A small walking robot leans sideways on hinges at its hips and ankles. At each end of a hinge, a metal strip swings on a plastic block, and this part is the journal between them.

- The strip is 2 mm thick, with a reamed 6 mm hole.
- An M4 screw with a 7 mm head goes through the part into the block's end face, and must be tight.
- The strip must turn freely, with about 0.3 mm of end play, and must not rub on the block.
- It swings 12° each way, slowly, in silicone grease.
- Radial load: up to 100 N, with the drive stalled at the end of its range.
- It goes into the strip from the block's side.
- Eight a year, for dry indoor use.

A tight screw and a free hinge only go together if the screw clamps something slightly longer than the strip is thick. That is this bush. Its length is 0.5 mm of flange, 2 mm for the strip and 0.3 mm of play: 2.8 mm.

The journal is 5.95 mm, 0.05 mm under the hole. The 4.1 mm bore passes the M4 screw and leaves a wall of 0.9 mm. The 8.5 mm flange keeps the strip off the block and spreads the clamping force on the plastic. At the other end the screw's 7 mm head overlaps the 6 mm hole and keeps the strip on.

I turn it from C360 brass, which cuts cleanly and runs well in grease. The 0.3 mm chamfer at the plain end leads it into the strip and leaves 2 mm of full journal. When the strip has slid against the screw's head, it bears on 1.7 mm of that, so 100 N gives up to 100 / (5.95 x 1.7) = 9.9 MPa.

The model, in build123d:

```python
"""Roll bush."""

from collections import namedtuple
from build123d import *

PLAY = 0.15  # end play on each side of the strip
LEAD_IN = 0.3  # chamfer at the journal's plain end
ALU = 2
ROLL_RUN = 6
RUN_FIT = 0.05
BUSH_FLANGE_T = 0.5
Bush = namedtuple("Bush", "d bore flange length")
ROLL_BUSH = Bush(ROLL_RUN - RUN_FIT, 4.1, 8.5, BUSH_FLANGE_T + ALU + 2 * PLAY)  # between a block and a roll screw's head
UP = (Align.CENTER, Align.CENTER, Align.MIN)
size = ROLL_BUSH

with BuildPart() as bush:
    Cylinder(size.d / 2, size.length, align=UP)
    chamfer(bush.edges().sort_by(Axis.Z)[-1], LEAD_IN)
    Cylinder(size.flange / 2, BUSH_FLANGE_T, align=UP)
    Hole(size.bore / 2)

result = bush.part
```
